In a robot arm's large joint, a plate between gear and motor carries the motor shaft's front bearing and keeps the gear's grease from the motor. Take the housing's shoulder as zero: it faces the gear inside a 110 mm bore and has twelve M4 threads on a 102 mm circle. The gear's fixed ring, 88 to 110 mm across, presses from 5 mm on the gear side, and the screws through it pull 5.4 kN each. On the 25 mm shaft sits a 25 x 37 x 7 mm bearing, from 2 mm on the gear side to 5 mm on the motor side; a spring washer, 31 x 36.5 mm, 2.6 mm high when free and squeezed to 1 mm, must push it toward the motor. The seal is 25 x 35 x 4 mm. Inside the gear there is room 62 mm across; the windings begin 6.5 mm on the motor side. A stop on the brake passes 260 N m. Sixty a year.

The plate is clamped hard at its rim and has to be exact at its centre, so I turn it from 6061 with the bearing seat and the seal seat on one axis.

The disc is 5 mm thick and fills the space between shoulder and gear. Twelve screws at 5.4 kN clamp it with 65 kN. At a friction of 0.15 on a 51 mm radius it slips only at about 495 N m, against 260.

A 46 mm hub stands out on both sides. Toward the motor it holds the bearing in a 37.04 mm bore, 8 mm deep, which leaves 1 mm under the bearing for the spring washer. The bore is 0.04 mm wider than the bearing, so the washer can push it home; the outer ring then sets there in retaining compound. The floor's opening is 29.8 mm, so the washer has a seat and the bearing's inner ring stays free. Toward the gear the hub takes the seal in a 35 mm bore.

The rim is 109.9 mm across, deliberately loose in the housing. The bearing can then centre the plate on the turning shaft before the screws are tightened.

CAD program (CadQuery, mm):

```python
"""Large front plate. z points toward the motor, and the housing's shoulder lies at z = -25.5."""

import cadquery as cq

CLEARANCE = {3: 3.4, 4: 4.5, 5: 5.5, 6: 6.6, 8: 9.0}
LEAD = 0.5  # lead-in chamfer
FIT, WIDE_FIT = 0.04, 0.1  # play of a pilot or a bonded seat, and of a spigot over 70 across
WAVE_GAP = 1
RUN_GAP = 0.5  # between a housing and its output flange
end = -65
screw = 4
gear, outer_pcd, spline_len, roller_len, flex_flange = 110, 102, 12, 19, 3  # size 25 strain wave unit
gear_screws = 12
plate_thick, hub, seal = 5, 46, 35
ring, bearing_d, bearing_w = 28.8, 37, 7  # bearing 6805
SEAL_WIDTH = 4

face = end - RUN_GAP  # circular spline on the output flange
roller = face + spline_len
flex_z = roller + roller_len + 1
plate_z = flex_z + flex_flange
seat = plate_z + plate_thick
front_bearing = seat - 2
bearing_seat = bearing_d + FIT
seal_z = plate_z - SEAL_WIDTH

top, floor = front_bearing + bearing_w, front_bearing - WAVE_GAP
rim, way = (gear - WIDE_FIT) / 2, ring / 2 + 0.5

plate = (
    cq.Workplane("XZ")
    .polyline([
        (seal / 2, seal_z), (hub / 2, seal_z), (hub / 2, plate_z), (rim, plate_z),
        (rim, seat), (hub / 2, seat), (hub / 2, top), (bearing_seat / 2, top),
        (bearing_seat / 2, floor), (way, floor), (way, plate_z), (seal / 2, plate_z),
    ])
    .close()
    .revolve(360, (0, 0, 0), (0, 1, 0))
)
plate = plate.faces("<Z or >Z").edges().chamfer(LEAD)
plate = plate.edges("%CIRCLE").edges(cq.selectors.RadiusNthSelector(-1)).edges(">Z").chamfer(LEAD)

plate = (
    plate.copyWorkplane(cq.Workplane("XY", origin=(0, 0, seat)))
    .polarArray(outer_pcd / 2, 180 / gear_screws, 360, gear_screws)
    .hole(CLEARANCE[screw])
)

result = plate
```
